Please design the fixed half of a lamp's tilt joint. The datum is the pivot axis.

It screws into a 13 mm pole, tapped M10 × 1 and 17 mm deep, whose end face lies 25 mm below the pivot. On the pivot sits a steel sleeve, 5 mm across and 5 long (+0/-0.05), bored 3.2, which must end up clamped hard by an M3 × 10 button screw (head 5.7 × 1.65). The sleeve carries a 10 × 1 washer, a 2.8 mm tongue and two 10 mm disc springs. The springs stand 1.5 mm free and 1.2 mm fitted, and the stack is pushed in from above.

The tongue is 11 mm wide, rounded about the pivot. It must swing at least 90° each way from upright and then stop. The head passes close by, so stay within 7 mm of the pole's axis. At a stop, 50 N acts 41.3 mm out. It is visible; 50,000 a year.

I turn it from C360 brass bar, slit, drill and tap it in one set-up, and chrome plate it. At 12.5 mm across it keeps 0.75 mm inside the room allowed, and a ball end finishes the top.

The slot is 5 mm wide, the sleeve's own length, so the screw draws both cheeks onto the sleeve. One cheek is tapped M3. The other has a 3.4 mm hole and a 6.1 mm counterbore that leaves 1.5 mm of brass under the screw head.

The slot floor lies 5.8 mm below the pivot. The tongue's round end, 5.5 mm in radius, clears it by 0.3 mm, and its flank meets the floor's edge at 92.75° each way.

The springs must lose 0.3 mm on their way in. A 45° bevel on the near cheek opens the mouth by about 0.55 mm and squeezes them as they are pushed down.

The 15 mm stud has a 2 mm thread relief, 8.6 mm across, so the shoulder seats. There the load gives 2,065/62 = 33 MPa.

CAD program (FreeCAD, mm):

```python
"""Fork."""

import FreeCAD as App
import Part
from FreeCAD import Vector

LAMP_THREAD = 10
FORK_D = 12.5
FORK_RISE, FORK_STUD = 25, 15  # shoulder to pivot, and the stud below
FORK_NECK, RELIEF = 8.6, 2  # thread relief
SLOT_W, SLOT_FLOOR = 5, 5.8  # as wide as the sleeve is long; the floor stops the tongue each way
LEAD_IN_Z = 4.9  # above this the near cheek is bevelled, and squeezes the springs as they are pushed in
PIVOT_D = 3
PIVOT_HOLE, HEAD_HOLE, HEAD_SEAT = 3.4, 6.1, 4  # counterbored hole in the near cheek


def relieved_stud(d, length, neck):
    """A stud that rises from a shoulder on z = 0, with a relief and a lead-in."""
    lead_in = (d - neck) / 2
    relief = Part.makeCylinder(neck / 2, RELIEF)
    thread = Part.makeCylinder(d / 2, length - RELIEF - lead_in, Vector(0, 0, RELIEF))
    tip = Part.makeCone(d / 2, neck / 2, lead_in, Vector(0, 0, length - lead_in))
    return relief.multiFuse([thread, tip]).removeSplitter()


def ball_ended_bar(d, length):
    """A bar from z = 0 to length, which ends in a half ball below z = 0."""
    bar = Part.makeCylinder(d / 2, length)
    half_ball = Part.makeSphere(d / 2, Vector(0, 0, 0), Vector(0, 0, 1), -90, 0, 360)
    return bar.fuse(half_ball).removeSplitter()


stud = (
    relieved_stud(LAMP_THREAD, FORK_STUD, FORK_NECK)
    .rotated(Vector(0, 0, 0), Vector(1, 0, 0), 180)
    .translated(Vector(0, 0, -FORK_RISE))
)
slot_profile = Part.makePolygon(
    [
        Vector(-SLOT_W / 2, -FORK_D, -SLOT_FLOOR),
        Vector(SLOT_W / 2, -FORK_D, -SLOT_FLOOR),
        Vector(SLOT_W / 2, -FORK_D, LEAD_IN_Z),
        Vector(SLOT_W / 2 + 2, -FORK_D, LEAD_IN_Z + 2),
        Vector(-SLOT_W / 2, -FORK_D, LEAD_IN_Z + 2),
        Vector(-SLOT_W / 2, -FORK_D, -SLOT_FLOOR),
    ]
)
slot = Part.Face(slot_profile).extrude(Vector(0, 2 * FORK_D, 0))

tapped_hole = Part.makeCylinder(PIVOT_D / 2, FORK_D, Vector(0, 0, 0), Vector(-1, 0, 0))  # the tapped cheek
pivot_hole = Part.makeCylinder(PIVOT_HOLE / 2, FORK_D / 2, Vector(0, 0, 0), Vector(1, 0, 0))
head_hole = Part.makeCylinder(
    HEAD_HOLE / 2, FORK_D / 2 - HEAD_SEAT, Vector(HEAD_SEAT, 0, 0), Vector(1, 0, 0)
)

fork = (
    ball_ended_bar(FORK_D, FORK_RISE)
    .rotated(Vector(0, 0, 0), Vector(1, 0, 0), 180)
    .fuse(stud)
    .cut(slot)
    .cut(tapped_hole)
    .cut(pivot_hole)
    .cut(head_hole)
    .removeSplitter()
)

result = fork
Part.show(result)
```
